Please design the closed nose of a magnetic gripper. Magnet poles slide up inside it and pull a steel sheet through its face, so every 0.1 mm between them costs pull. Datum: rear end, z forward.

- Housing: 38 mm socket with a shoulder at z 2.5 that holds the nose in; 32.7 mm bore to z 13; 32 mm from z 14.05 to 16.35, sealed by a 1.5 mm O-ring.
- Air port in the housing at z 8.15, +y side, feeding the inside.
- Damper ring 34.8 mm across, 1.5 thick, at the rear end, pushed forward with 618 N.
- Behind the nose: the cylinder's spigot, which ends at z -0.15. It must stay clear, so that the tie screws clamp cylinder and housing at their seam.
- Poles: 25.5 mm across with a 0.3 mm chamfer at the tip, stopping at z 23.35, up to 0.4 further if the damper softens; 0.44 sideways at worst.
- Rubber pad from z 16.35, bore 29.2, to be snapped on and off. The sheet lies at z 25.35 and must not touch metal.

Inside pressure cycles to 6 bar, proof 9. 1,500 a year.

The face must be thin, non-magnetic and good for millions of pressure cycles. At 0.9 mm over a 26.5 mm bore, 6 bar gives 0.75 x 0.6 x 13.25² / 0.9² = 98 MPa at the rim, and 9 bar 146 MPa. 7075-T6 carries that with room; a soft extrusion alloy would be close to its fatigue strength. An R0.8 corner eases the rim.

The cup is turned from bar, cross-drilled and anodised. Its face ends at z 24.85, 0.5 mm under the sheet, and its inside is 0.6 mm ahead of the poles. The bore leaves them 0.5 mm all round.

A 2.5 mm flange bears on the housing's shoulder and holds the damper in a 34.5 mm seat. A 3 mm wide groove round the barrel collects air from the port, and one 2.5 mm hole leads it inside. In front, a 30 mm neck with a barb 0.6 mm high holds the pad.

The part in FreeCAD (millimetres):

```python
"""Nose cup. Closed, non-magnetic working face. Origin: rear of its flange."""

import FreeCAD as App
import Part
from FreeCAD import Vector

EDGE = 0.3  # edge break and lead-in
FINE_EDGE = 0.2
PILOT_PLAY = 0.1  # on diameter, off the shaft; anodising takes 0.03 of it
WIDTH = 50
HALF = WIDTH / 2
SEAM_Z = 50.5
HOUSING_L = 21
PAD_H = 9
TOP_Z = SEAM_Z + HOUSING_L
HEIGHT = TOP_Z + PAD_H
BORE = 32
SOCKET_D = 38
SPIGOT_L = 4.5
SPIGOT_Z = SEAM_Z + SPIGOT_L
GLAND_H, GLAND_W = 1.2, 2  # squeezes the cord by 20%
AIR_D = 2.5  # one such hole behind each port throttles the piston
RELEASE_PORT_Z = TOP_Z - 8.2
TREAD_H = 0.5
FACE_D = 30
FACE_Z = HEIGHT - TREAD_H
FACE_T = 0.9
NOSE_BORE = 26.5
NOSE_FLOOR_R = 0.8
FLANGE_T = 2.5
FLANGE_D = SOCKET_D - 0.2
FLANGE_GAP = 0.15  # clear of the spigot, so that the tie screws clamp the solid seam
NOSE_Z = SPIGOT_Z + FLANGE_GAP
LIP_D = 32.7
NOSE_PRESS = 0.04  # the land next to the flange is tight in the housing
GALLERY_W = 3  # ring groove behind the release port
NOSE_RING_Z = TOP_Z - 1.9
BEAD_H, BARB_H, BARB_LAND, BARB_RAMP = 3, 0.6, 0.3, 1  # the pad's bead snaps behind the barb
NOSE_L = FACE_Z - NOSE_Z
FRONT_SEAT_D = 34.5
FRONT_DAMPER_T = 1.5


def turned(*points):
    """A half section (radius, z) revolved about Z."""
    corners = [Vector(r, 0, z) for r, z in points]
    profile = Part.Face(Part.makePolygon(corners + corners[:1]))
    return profile.revolve(Vector(0, 0, 0), Vector(0, 0, 1), 360)


def groove(root_d, outer_d, z, width):
    """Half section of a ring groove centred on z."""
    return [(root_d / 2, z - width / 2), (outer_d / 2, z - width / 2),
            (outer_d / 2, z + width / 2), (root_d / 2, z + width / 2)]


def barb(neck_r, z):
    """Half section of the barb, for a pad whose underside is at z."""
    crest_r = neck_r + BARB_H
    return [(neck_r, z + BEAD_H), (crest_r, z + BEAD_H), (crest_r, z + BEAD_H + BARB_LAND),
            (neck_r, z + BEAD_H + BARB_LAND + BARB_RAMP)]


BARREL_R = (BORE - PILOT_PLAY) / 2
BARREL_L = TOP_Z - NOSE_Z
SEAT_R = (LIP_D + NOSE_PRESS) / 2
GALLERY_Z = RELEASE_PORT_Z - NOSE_Z
NOSE_OUTSIDE = [(FLANGE_D / 2 - FINE_EDGE, 0), (FLANGE_D / 2, FINE_EDGE), (FLANGE_D / 2, FLANGE_T - EDGE),
                (FLANGE_D / 2 - EDGE, FLANGE_T), (SEAT_R, FLANGE_T), (SEAT_R, GALLERY_Z - 1),
                (BARREL_R, GALLERY_Z + 1), (BARREL_R, BARREL_L - EDGE),
                (FACE_D / 2 + BARB_H, BARREL_L), (FACE_D / 2, BARREL_L), *barb(FACE_D / 2, BARREL_L),
                (FACE_D / 2, NOSE_L - EDGE), (FACE_D / 2 - EDGE, NOSE_L)]
NOSE_INSIDE = [(FRONT_SEAT_D / 2 + FINE_EDGE, 0), (FRONT_SEAT_D / 2, FINE_EDGE), (FRONT_SEAT_D / 2, FRONT_DAMPER_T),
               (NOSE_BORE / 2 + EDGE, FRONT_DAMPER_T), (NOSE_BORE / 2, FRONT_DAMPER_T + EDGE),
               (NOSE_BORE / 2, NOSE_L - FACE_T)]

root_d = BORE - 2 * GLAND_H
nose = turned(*NOSE_OUTSIDE, (0, NOSE_L), (0, NOSE_L - FACE_T), *NOSE_INSIDE[::-1])
floor_edges = [e for e in nose.Edges
               if isinstance(e.Curve, Part.Circle) and abs(e.CenterOfMass.z - (NOSE_L - FACE_T)) < 0.01]
nose = nose.makeFillet(NOSE_FLOOR_R, floor_edges)
# O-ring groove and air gallery
nose = nose.cut(turned(*groove(root_d, BORE, NOSE_RING_Z - NOSE_Z, GLAND_W)))
nose = nose.cut(turned(*groove(root_d, FLANGE_D, GALLERY_Z, GALLERY_W)))
# Air hole
nose = nose.cut(Part.makeCylinder(AIR_D / 2, HALF, Vector(0, 0, GALLERY_Z), Vector(0, 1, 0)))

result = nose
Part.show(result)
```
